At a robot's elbow, eleven leads and tubes of up to 4 mm enter the aluminium housing through a hollow journal. Over their free length they twist by 138° each way, all day, and here they rub on a machined edge. Line the hole so that they don't chafe.

- The hole is 42 mm H7 and 18 mm long, from the journal's end face to the open room inside.
- The end face is flat out to 49 mm across.
- A ball bearing is pressed over the journal after the lining is in, by a tube with a 50.5 mm bore. It must pass.
- The lining must stay put without screws or glue, from 5 to 40 °C.
- The leads should have at least 34 mm of clear width.
- 800 robots a year, one lining each.

The lining is a short flanged bush, turned from acetal rod, which is slippery and soft enough to spare the leads' insulation.

Its barrel is 42.3 across, 0.3 tight in the hole, and 18 long, so it covers the whole wall. Acetal swells and shrinks more than aluminium: at 40 °C, 20 K above the workshop's temperature, the bush sits 42 × 86e-6 × 20 = 0.072 tighter, and cooling from there to 5 °C costs 42 × 86e-6 × 35 = 0.126. The H7 hole may be 0.025 oversize, and acetal under a steady squeeze loses about half of its grip over the first year, which after a year at 40 °C leaves (0.3 - 0.025 + 0.072) / 2 = 0.174. At 5 °C, 0.174 - 0.126 = 0.05 of grip then remains. A barrel only 0.1 tight would keep (0.1 - 0.025 + 0.072) / 2 = 0.074 at 40 °C, and come loose at 5 °C by about 0.05. The wall of 3.15 leaves a 36 bore, which closes to about 35.7 when the bush is pressed in, still over 34, and of which the leads fill about an eighth.

A flange 3 thick rests on the journal's end and stops the bush from being drawn inward. It is 47.8 across, so it stays on the flat of the face and lets the 50.5 pressing tube pass. The bore's mouth has a 1.5 chamfer where the leads bend in, and the inner end is eased by 0.5.

The model, in CadQuery:

```python
"""J3 sleeve."""

import cadquery as cq

LEAD = 0.5  # lead-in chamfer of seats and spigots
SLEEVE_3 = (42, 36, 48, 18)
SLEEVE_FLANGE, SLEEVE_GRIP = 3, 0.3  # the flange's thickness, and how much wider than its hole the barrel is


def sleeve_profile(outer, bore, flange, length, grip=0, flange_grip=-0.2):
    """Keeps the leads off the housing's edge. z = 0 under the flange, on the journal's end face; the barrel runs along +z into the hole."""
    edge, skin, rim = min((outer - bore) / 6, LEAD), (outer + grip) / 2, (flange + flange_grip) / 2
    return [
        (bore / 2, -SLEEVE_FLANGE + 1.5),
        (bore / 2 + 1.5, -SLEEVE_FLANGE),
        (rim - LEAD, -SLEEVE_FLANGE),
        (rim, -SLEEVE_FLANGE + LEAD),
        (rim, 0),
        (skin, 0),
        (skin, length - edge),
        (skin - edge, length),
        (bore / 2 + edge, length),
        (bore / 2, length - edge),
    ]


profile = sleeve_profile(*SLEEVE_3, SLEEVE_GRIP)

result = cq.Workplane("XZ").polyline(profile).close().revolve(360, (0, 0), (0, 1))
```
